Every unit of a small screw feeder stands on this part, and they must stay in line once they are set. 300 a year.

Datum: the plane the units stand on, at the middle of the feeder; mm. Screws come from below, M3 unless noted:
- side walls, 126 over their outsides: (±75, ±60)
- scoop motor's bulkhead: (−67, ±18)
- hopper: (−14, ±36)
- vibrating rails' foot: (50, ±8)
- separator posts, M4: (74, ±23)
- sensor bracket: (83.5, 7) and (83.5, 17)

End covers of 1 mm sheet have their inner faces at x ±96, and M3 screws at y ±45, z −3.5.

The feeder lies on a flat shelf at z −8. Four clamps press down at z 0 along its long sides. Their lips end at y ±63.5 and their bodies begin at y ±67.5. Before they are tightened, the feeder must slide a little on the shelf, to set its pickup point.

Sliding on the shelf means that nothing may stand out below, so all fourteen screws are sunk into the underside: 3.2 mm for most of the M3 heads, 4.2 mm for the hopper's and for the M4s. In an 8 mm plate that leaves at least 3.8 mm under each head.

The plate is 192 mm long, so the end covers lie flat on its ends, which are tapped M3. It is 133 mm wide, which lets 3.5 mm show beyond each side wall. The clamps hold 3 mm of that edge, and their lips stop 0.5 mm short of the side walls, which is the play each way for the setting.

I mill it from aluminium 6061-T6. The underside with its counterbores comes first, then the top, and the ends are tapped in a jig. All the holes for the units are made in one holding, and their clearance lets each unit be lined up before it is tightened. It is anodised black.

CAD program (OpenSCAD, mm):

```openscad
// Presenter base.

$fn = 96;
eps = 0.01;

SIDES = [-1, 1];
THIN = 1;
SHELF_Z = 223;
FEED_X = [-318, -122];
FEED_W = 126;
FEED_BASE_T = 8;
FEED_TOE = 3.5;
FEED_SIDE_T = 6;
FEED_Z = SHELF_Z + FEED_BASE_T;
FEED_MID = (FEED_X[0] + FEED_X[1]) / 2;
FEED_HALF = (FEED_X[1] - FEED_X[0]) / 2;
COVER_SCREW_PITCH = 90;
COVER_SCREW_L = 6;
BULKHEAD_X = -290;
BULKHEAD_T = 6;
HOPPER_X = -241;
HOPPER_LUG = 36;
HOPPER_LEG = 14;
HOLDER_X = -178;
LEAF_FOOT_H = 12;
LEAF_LEAN = 10;  // the rails rise as they swing toward the disc, which walks the screws along
LEAF_SEAT_TOP = 282.5;
DISC_X = -146;
SEPARATOR_POST_Y = 23;
INDEX_FORK_X = 17;
INDEX_BRACKET_Y = [2, 22];
INDEX_FOOT = 11.5;

// Screw sizes: [thread, diameter]
CLEARANCE = [[3, 3.4], [4, 4.5]];
COUNTERBORE = [[3, 6], [4, 8]];
PITCH = 0.5;  // M3

BASE_L = 2 * (FEED_HALF - 1 - THIN);
BASE_W = FEED_W + 2 * FEED_TOE;

function grid(dx, dy) = [for (a = SIDES, b = SIDES) [a * dx / 2, b * dy / 2]];
function pair(dy, y = 0) = [for (s = SIDES) [0, y + s * dy / 2]];

// How far the middle between the two leaf springs' seats lies from the rail holder's middle at the height z.
function leaf_seat(z) = (LEAF_SEAT_TOP - z) * tan(LEAF_LEAN);

function thread_depth(length, grip) = ceil(2 * (length - grip + 1.5 * PITCH)) / 2;

// Through holes with counterbores from below, at spots about x on the feed.
module clearance_holes(d, x, spots, sink) {
    for (p = spots)
        translate([x - FEED_MID + p[0], p[1], -FEED_BASE_T - eps]) {
            cylinder(d = lookup(d, CLEARANCE), h = FEED_BASE_T + 2 * eps);
            cylinder(d = lookup(d, COUNTERBORE), h = sink + eps);
        }
}

// A tapped hole along +z whose drill runs two pitches past the thread.
module blind_thread(d, depth) {
    translate([0, 0, -eps]) {
        cylinder(d = d, h = depth + eps);
        cylinder(d = d - PITCH, h = depth + 2 * PITCH + eps);
    }
}

difference() {
    translate([-BASE_L / 2, -BASE_W / 2, -FEED_BASE_T])
        cube([BASE_L, BASE_W, FEED_BASE_T]);

    // Feed sides
    clearance_holes(3, FEED_MID, grid(150, FEED_W - FEED_SIDE_T), 3.2);
    // Bulkhead
    clearance_holes(3, BULKHEAD_X + BULKHEAD_T / 2, pair(36), 3.2);
    // Hopper
    clearance_holes(3, HOPPER_X + HOPPER_LEG / 2, pair(2 * HOPPER_LUG), 4.2);
    // Leaf foot
    clearance_holes(3, HOLDER_X + round(leaf_seat(FEED_Z + LEAF_FOOT_H / 2)), pair(16), 3.2);
    // Separator foot
    clearance_holes(4, DISC_X, pair(2 * SEPARATOR_POST_Y), 4.2);
    // Index foot
    clearance_holes(3, DISC_X + INDEX_FORK_X - INDEX_FOOT + 4,
                    pair(10, (INDEX_BRACKET_Y[0] + INDEX_BRACKET_Y[1]) / 2), 3.2);

    // Hood and apron
    for (s = SIDES, p = pair(COVER_SCREW_PITCH))
        translate([s * BASE_L / 2, p[1], -FEED_BASE_T / 2 + 0.5])
            rotate([0, -s * 90, 0])
                blind_thread(3, thread_depth(COVER_SCREW_L, THIN));
}
```
